On the back of an exoskeleton's waist, a card-sized computer sits in an open case, and one lid a year must cover it indoors, keep fingers off the board and let out 6 W of heat. From the case's middle, with y up, the case is 72 mm wide and 96 mm high with 4 mm corners, and M3 screws pass through it at (±32.5, 44) and (±32.5, -36). A power plug 12.4 mm wide, whose lead rises past the lid, stands 0.8 mm above the case's rim at the left edge, centred on y 29.3 with its inner face at x -29.45; leads up to 3.2 mm thick rise from a pin header at x 24.5, y 14 and 28; the processor lies under (4.5, 11.5), and a row of sockets under the lower edge, up to y -29.5.

Nine openings shape this lid, and sintering in PA12 makes them without tooling or extra work. The plate is 3.5 mm thick and follows the case's outline, with four 3.4 mm holes for the screws that hold lid and case together.

A notch in the left edge, 14 mm wide and 7 mm deep, leaves 0.8 mm on each side of the power plug. Because it is open at the edge, the plug can be drawn out with the lid in place. A 9 × 30 mm slot over the header passes both leads, and lets the lid lift off over them once they are unplugged.

Six vents, 26 × 3 mm, lie over the processor's end of the board. They are narrow enough to keep a finger out. Another opening, 40 mm wide, runs out through the lower edge over most of the sockets.

The part in CadQuery (millimetres):

```python
"""Computer lid."""

import cadquery as cq

CLEAR = {3: 3.4, 4: 4.5, 5: 5.5, 6: 6.6, 10: 10.5, 12: 13}


def pair(x, *ys):
    return [(s * x, y) for y in ys for s in (-1, 1)]


PI_CASE = (72, 96, 26)
PI_LID_T = 3.5
PI_POSTS = pair(32.5, 44, -36)
PI_BOARD = (56, 85, 1.4)
PI_Y = -2
USB_Y = PI_Y + 31.3
USB_PLUG = (12.4, 20, 11)
PI_MOUTH = -PI_BOARD[0] / 2 - 1


def slab(w, h, r, x=0.0, y=0.0):
    """A lid-thick plate with rounded corners, centred on (x, y)."""
    return cq.Workplane("XY", origin=(x, y, 0)).rect(w, h).extrude(PI_LID_T).edges("|Z").fillet(r)


USB_NOTCH = USB_Y - USB_PLUG[0] / 2 - 0.8, USB_Y + USB_PLUG[0] / 2 + 0.8

w, h, _ = PI_CASE
notch = cq.Workplane("XY", origin=(-w / 2, USB_NOTCH[0], 0)).box(
    PI_MOUTH + w / 2, USB_NOTCH[1] - USB_NOTCH[0], PI_LID_T, centered=False
)

lid = (
    slab(w, h, 4)
    .faces(">Z")
    .workplane(origin=(0, 0, PI_LID_T))
    .pushPoints(PI_POSTS)
    .hole(CLEAR[3])
    .cut(notch)
    .cut(slab(9, 30, 2, 23.5, PI_Y + 22))
    .cut(slab(40, 26, 2, 7, -h / 2 + 10))
)
for y in range(0, 36, 7):
    lid = lid.cut(slab(26, 3, 1.4, -6, y))

result = lid
```
